- A cover round the foot of a column where it leaves a cabinet lid. It carries a stop button and a ring of light.
- Datum: column axis, y ahead; z from the lid's flat top.
- Column: 64 x 82 mm with 18 mm corners, sealed by foam that works at 2 mm.
- Lid: flat ahead of about y = -22, rising backward at 20.5° behind that, with a 40 mm radius in the bend. Its openings reach x = ±34 and y = -71 to +43, and must be covered.
- M4 screws come up through the lid, and stand 9 mm out of it, at (±126, 5) and (±72, 93).
- Button: 16 mm body, 30 mm head, at y = -79, z = 56, tipped back 52° toward the operator.
- Light: a 20 mm wide translucent ring seated at z = 39, open for 100 mm at the rear, over a 10 mm LED strip with one lead.
- Spills and disinfectant; the button is hit with the palm.
- 150 a year.

The collar needs screw bosses inside, a light ledge outside and a dome over both. Formed sheet cannot give the bosses, so this piece is injection moulded in ABS V0, with 3 mm walls and one direction of draw.

It is 288 x 209 mm and 73 mm high, which covers the lid's openings and takes in the four screw points. The lower edge follows the lid, flat in front and sloped behind, so it can be bedded all round. The column opening is 68 x 86 mm, leaving the foam its 2 mm.

Four 10 mm bosses taper by 0.75° and are drilled 5 mm for inserts, so no screw shows. The ledge at z = 39 has 2° of draft on its wall and a 1.5 mm fillet in its corner. The 6 mm hole for the lead is drilled where the sprue stood, which removes the gate mark. The button sits on its own flat in a 16.25 mm hole.

The model, in CadQuery:

```python
"""Collar. The column's axis stands at x = 0, y = 115 here, and the lid's flat top at z = 865."""

import math
import cadquery as cq

WALL = 3
CAB_W = 400
CAB_END = 240
SEAL_GAP = 2
TERRACE_TOP = 865
TERRACE_BEND_R = 40
RAMP_Y, RAMP_ANGLE = -140, 20.5  # the lid falls forward from here, at this angle
BUTTON_HOLE = 16.25  # 16 mm panel switches
DECK_TOP = 952
COLLAR_W, COLLAR_Y, COLLAR_R = 288, (14, 226), (64, 104)
COLLAR_ROWS = [(TERRACE_TOP - 1, 0), (884, 1.2), (902, 5), (917, 13.5), (930, 27), (938, 46)]  # height, inset
RING_Z, RING_INSET, RING_GAP = 904, (7, 27), 100
COLLAR_FILLET = WALL / 2
COLLAR_LEAD_D = 6
COLLAR_SCREWS, COLLAR_BOSS_D, COLLAR_LEAD = [(side * x, y) for x, y in ((126, 120), (72, 208)) for side in (-1, 1)], 10, (0, 204)
STOP_AT, STOP_TILT = (0, 36, 921), 52
COLUMN_Y = 115
COLUMN_W = 64
COLUMN_D = 82
COLUMN_R = 18
X, Y = cq.Vector(1, 0, 0), cq.Vector(0, 1, 0)


def sin(angle):
    return math.sin(math.radians(angle))


def cos(angle):
    return math.cos(math.radians(angle))


def tan(angle):
    return math.tan(math.radians(angle))


def creases(part):
    """The edges at which two faces meet at more than 30 degrees."""
    found = []
    for edge in part.Edges():
        middle = edge.positionAt(0.5)
        sides = [face.normalAt(middle) for face in edge.ancestors(part, "Face").Faces()]
        if sides[0].getAngle(sides[-1]) > math.radians(30):
            found.append(edge)
    return found


def above_terrace():
    """All above the top face of the lid (the terrace)."""
    knee = RAMP_Y + (DECK_TOP - TERRACE_TOP) / tan(RAMP_ANGLE)
    return (
        cq.Workplane("YZ")
        .polyline([(RAMP_Y, DECK_TOP), (knee, TERRACE_TOP), (CAB_END, TERRACE_TOP),
                   (CAB_END, DECK_TOP + 9), (RAMP_Y, DECK_TOP + 9)])
        .close()
        .extrude(CAB_W, both=True)
        .edges("|X")
        .edges(cq.selectors.NearestToPointSelector((0, knee, TERRACE_TOP)))
        .fillet(TERRACE_BEND_R)
    )


def collar_plan(inset):
    return (
        cq.Sketch()
        .push([(0, sum(COLLAR_Y) / 2)])
        .rect(COLLAR_W - 2 * inset, COLLAR_Y[1] - COLLAR_Y[0] - 2 * inset)
        .reset()
        .vertices(">Y")
        .fillet(COLLAR_R[0] - inset)
        .reset()
        .vertices("<Y")
        .fillet(COLLAR_R[1] - inset)
        .reset()
    )


def ring_plan(outer, inner, gap, corner_r=0):
    """A band round the collar, open at the rear for the stop button."""
    band = collar_plan(outer).face(collar_plan(inner), mode="s").rect(gap, 2 * COLUMN_Y, mode="s")
    if corner_r:
        inner_corners = cq.selectors.BoxSelector(
            (-gap / 2 - 0.01, COLLAR_Y[0] + inner, -1), (gap / 2 + 0.01, COLUMN_Y, 1)
        )
        band = band.vertices(inner_corners).fillet(corner_r).reset()
    return band


def outline(sketch, z):
    """The outline of a plan, at height z."""
    return sketch.wires().val().moved(cq.Location((0, 0, z)))


def collar_dome(wall=0):
    """Each row moves square to the slope between its neighbours."""
    rows = [cq.Vector(inset, z, 0) for z, inset in COLLAR_ROWS]
    slopes = [Y, *[(after - before).normalized() for before, after in zip(rows, rows[2:])], X]
    outlines = [
        outline(collar_plan(row.x + wall * slope.y), row.y - wall * slope.x)
        for row, slope in zip(rows, slopes)
    ]
    return cq.Workplane(obj=cq.Solid.makeLoft(outlines))


STOP_FACE = cq.Plane(origin=STOP_AT, xDir=(1, 0, 0), normal=(0, -sin(STOP_TILT), cos(STOP_TILT)))


def collar_body(wall=0):
    """The collar as a solid, with the light ring's ledge and the stop button's flat."""
    bands = [
        outline(
            ring_plan(-5, RING_INSET[1] + wall + up * tan(2), RING_GAP - 2 * wall - 2 * up * tan(2), wall),
            RING_Z - wall + up,
        )
        for up in (0, 45)
    ]
    body = collar_dome(wall).cut(cq.Workplane(obj=cq.Solid.makeLoft(bands)))

    # the ledge's inner edges, without those on the outside of the dome
    middle = sum(RING_INSET) / 2
    inside = cq.selectors.BoxSelector(
        (-COLLAR_W / 2 + middle, 0, TERRACE_TOP),
        (COLLAR_W / 2 - middle, COLLAR_Y[1] - middle, DECK_TOP),
        boundingbox=True,
    )
    body = body.faces("|Z").faces(">Z[1]").edges(inside).fillet(COLLAR_FILLET + wall)
    if wall:
        sharp = [e for e in creases(body.val()) if e.Center().z > TERRACE_TOP]
        body = body.newObject(sharp).fillet(COLLAR_FILLET)

    flat_r = 17 + wall / 3
    flat = cq.Solid.makeCone(flat_r, flat_r + 10 * tan(STOP_TILT + 6), 10, cq.Vector(0, 0, -wall))
    return body.cut(cq.Workplane(obj=flat.moved(cq.Location(STOP_FACE))))


def collar_blank():
    """As moulded, before it is drilled."""
    boss_h = RING_Z - WALL - TERRACE_TOP
    boss = cq.Solid.makeCone(COLLAR_BOSS_D / 2, COLLAR_BOSS_D / 2 + boss_h * tan(0.75), boss_h + 1)
    bore = cq.Solid.makeCone(2.3, 1.8, boss_h)
    screws = cq.Workplane(origin=(0, 0, TERRACE_TOP)).pushPoints(COLLAR_SCREWS)
    column = (
        cq.Workplane(origin=(0, COLUMN_Y, COLLAR_ROWS[-1][0]))
        .rect(COLUMN_W + 2 * SEAL_GAP, COLUMN_D + 2 * SEAL_GAP)
        .extrude(-WALL)
        .edges("|Z")
        .fillet(COLUMN_R + SEAL_GAP)
    )
    return (
        collar_body()
        .cut(collar_body(WALL))
        .union(screws.eachpoint(lambda loc: boss.moved(loc)))
        .cut(screws.eachpoint(lambda loc: bore.moved(loc)))
        .intersect(above_terrace())
        .cut(column)
    )


collar = (
    collar_blank()
    .cut(cq.Workplane(STOP_FACE).circle(BUTTON_HOLE / 2).extrude(-(WALL + 1)))
    .cut(cq.Workplane(origin=(*COLLAR_LEAD, RING_Z)).circle(COLLAR_LEAD_D / 2).extrude(-WALL))
    .cut(cq.Workplane(origin=(0, 0, TERRACE_TOP)).pushPoints(COLLAR_SCREWS).circle(5 / 2).extrude(13))
)

result = collar
```
